Between two planetary stages, a small sun gear takes 5.8 N m from a carrier disc and drives three planets, at up to 2,650 rpm in both directions. Measured from the disc's front face, the planets (33 teeth, module 0.4, 18 mm wide, 10.2 mm from the axis) lie from 4.8 to 22.8 mm ahead, and the sun, which needs 18 teeth, passes through a drilled hole of 9 mm whose conical bottom begins 23.1 mm ahead. The disc is 6 mm thick, and its bore has 18 tooth gaps of the same module, with tips on 6.5 mm and roots on 7.3 mm. It runs in grease, and 400 are made a year; the teeth can't be ground after hardening.

The disc's bore has the same tooth count and module as the sun, so one hobbing pass from end to end cuts both the gear and its spline. The blank is drawn 16MnCr5 bar with both ends turned; the piece is then case-hardened.

The gear part is 8 mm across the tips and 22.8 mm long. For the last stretch the tips are turned down to 7.2 mm, which fits the disc's bore. The step is a shoulder that stops the sun at the disc's face, and the bottom of the hole ahead, about 0.5 mm away, stops it the other way. No clip is needed.

The spline teeth overlap by 0.35 mm over 5.8 mm of length. Pressure on 18 of them is 5,800 / (3.43 × 18 × 0.35 × 5.8) = 46 MPa.

CAD program (CadQuery, mm):

```python
"""Second sun."""

import math
import cadquery as cq


def polar(radius, angle):
    return radius * math.cos(math.radians(angle)), radius * math.sin(math.radians(angle))


END_PLAY = 0.1
TRANSDUCER_L = 54
CASE_L = 54
PLATE_T = 8
CASE_AT = TRANSDUCER_L
PLATE_AT = CASE_AT + CASE_L
REDUCER_AT = PLATE_AT + PLATE_T
B6003 = (17, 35, 10)
HK0509 = (5, 9, 9)  # needle bearing: bore, outside, width; two side by side in each planet set its width
PLATE_SEAT = 3
MODULE = 0.4
SUN = 18
BACKLASH = 0.04
SUN_D = MODULE * (SUN + 2)
SECOND_FACE = 2 * HK0509[2]
TOOTH_EDGE = 0.2
WASHER = (10, 32.4, 1)
CARRIER_AT = REDUCER_AT - PLATE_SEAT + B6003[2]  # the output carrier's origin, its bearing shoulder
WINDOW_FROM = 5
WINDOW_L = SECOND_FACE + 2 * END_PLAY
CARRIER_END = WINDOW_FROM + WINDOW_L + 3.5
SECOND_STAGE_AT = CARRIER_AT + WINDOW_FROM + END_PLAY
MID_WASHER_AT = CARRIER_AT + CARRIER_END + END_PLAY
DISC_AT, DISC_T = MID_WASHER_AT + WASHER[2] + END_PLAY, 6  # the front of the first carrier: its origin, and that of the second sun
SPLINE_D = MODULE * SUN  # the second sun's teeth, turned down to a shoulder, are its spline in the first carrier
SUN_START, SUN_END = SECOND_STAGE_AT - DISC_AT, DISC_T - 0.2


def flank(module, teeth, backlash, radii, pressure=20):
    """(radius, half the tooth's angle) on an involute."""
    base = module * teeth / 2 * math.cos(math.radians(pressure))

    def involute(r):
        angle = math.acos(min(base / r, 1))
        return math.tan(angle) - angle

    half = (math.pi * module / 2 - backlash) / (module * teeth) + involute(module * teeth / 2)
    return [(r, math.degrees(half - involute(r))) for r in radii]


def tooth_gaps(module, teeth, backlash, z, length, pressure=20):
    """The gaps of a spur gear that has a tooth on +X."""
    pitch = module * teeth / 2
    root, beyond = pitch - 1.25 * module, pitch + 1.1 * module
    low = max(pitch * math.cos(math.radians(pressure)), root + 0.3 * module)
    radii = (root, low, pitch + 0.1 * module, beyond)
    right = [polar(r, half - 180 / teeth) for r, half in flank(module, teeth, backlash, radii, pressure)]
    a, b, c, d = right
    e, f, g, h = [(x, -y) for x, y in reversed(right)]
    gap = (
        cq.Workplane("XY", origin=(0, 0, z))
        .moveTo(*a)
        .lineTo(*b)
        .threePointArc(c, d)
        .lineTo(beyond + module, 0)
        .lineTo(*e)
        .threePointArc(f, g)
        .lineTo(*h)
        .close()
        .extrude(length)
        .val()
    )
    return (
        cq.Workplane("XY")
        .polarArray(0, 180 / teeth, 360, teeth)
        .eachpoint(lambda loc: gap.moved(loc), useLocalCoordinates=True)
    )


sun = (
    cq.Workplane("XZ")
    .polyline([
        (0, SUN_START),
        (SUN_D / 2 - TOOTH_EDGE, SUN_START),
        (SUN_D / 2, SUN_START + TOOTH_EDGE),
        (SUN_D / 2, -TOOTH_EDGE),
        (SUN_D / 2 - TOOTH_EDGE, 0),
        (SPLINE_D / 2, 0),
        (SPLINE_D / 2, SUN_END - TOOTH_EDGE),
        (SPLINE_D / 2 - TOOTH_EDGE, SUN_END),
        (0, SUN_END),
    ])
    .close()
    .revolve(360, (0, 0, 0), (0, 1, 0))
    .cut(tooth_gaps(MODULE, SUN, BACKLASH, SUN_START, DISC_T - SUN_START))
)

result = sun
```
